Turning a regulator's knob must press its spring down by 5 mm. This screw does the pressing.

- Datum: the underside of the stainless bonnet's roof, z = 0, up positive. The roof is 6.7 mm thick and tapped M8 x 1; the room below is 24.5 mm wide.
- Backed off, the screw rests in a dimple of the spring's button: 5.5 mm wide, floor at z = -2.8, button top at -1.8.
- Above the roof, a knob insert tapped M8 x 1 sits from z = 11.7 to 16.7, with a 4 mm lock nut on it. A cap closes the space at z = 23.
- Load 640 N at full travel; torque under 1 N·m; the setting must hold.
- The screw must not come out upward, and must be held still while the nut is tightened.
- 3,000 a year.

Brass runs in a stainless thread without seizing, so I turn the screw from C360.

A collar, 12 mm across and 1.5 mm high, meets the roof when the knob is backed off and keeps the screw captive. It therefore goes in from below. It clears the button by 0.3 mm. A 6.6 mm neck above it gives the threading tool a run-out.

Backed off, 4.2 mm of thread engages; under full load, the whole 6.7 mm does. The 1 mm pitch needs about 0.6 N·m at 640 N and a friction of 0.15, and its shallow angle holds by friction.

The point is 5 mm across, chamfered to 3.5 mm. It centres in the dimple and rubs at a small radius.

The shank reaches z = 21, just past the nut, and carries a 1.5 mm screwdriver slot in its end.

The part in FreeCAD (millimetres):

```python
"""Adjusting screw. z = 0 is the top of the collar that keeps it in the bonnet."""

import FreeCAD as App
import Part
from FreeCAD import Vector

SCREW_THREAD, SCREW_NECK, COLLAR_D, COLLAR_H, POINT_D, POINT_L, SCREW_L = 8, 6.6, 12, 1.5, 5, 1.3, 21
SCREW_SHANK = [(SCREW_NECK, SCREW_L), (SCREW_THREAD, SCREW_L - 0.7), (SCREW_THREAD, 2.5), (SCREW_NECK, 1.8),
               (SCREW_NECK, 0), (COLLAR_D, 0), (COLLAR_D, -COLLAR_H)]
SCREW_POINT = [(POINT_D - 1.5, -COLLAR_H - POINT_L), (POINT_D, 0.5 - COLLAR_H - POINT_L), (POINT_D, -COLLAR_H), (COLLAR_D, -COLLAR_H)]
DRIVER_W, DRIVER_H = 1.5, 1.5


def half(section):
    """The half face between a section and the Z axis."""
    points = [(0, section[0][1]), *section, (0, section[-1][1])]
    points.append(points[0])
    return Part.Face(Part.makePolygon([Vector(d / 2, 0, z) for d, z in points]))


screw = half(SCREW_POINT[:-1] + SCREW_SHANK[::-1]).revolve(Vector(0, 0, 0), Vector(0, 0, 1), 360)
slot = Part.makeBox(2 * SCREW_THREAD, DRIVER_W, DRIVER_H,
                    Vector(-SCREW_THREAD, -DRIVER_W / 2, SCREW_L - DRIVER_H))
screw = screw.cut(slot)

result = screw
Part.show(result)
```
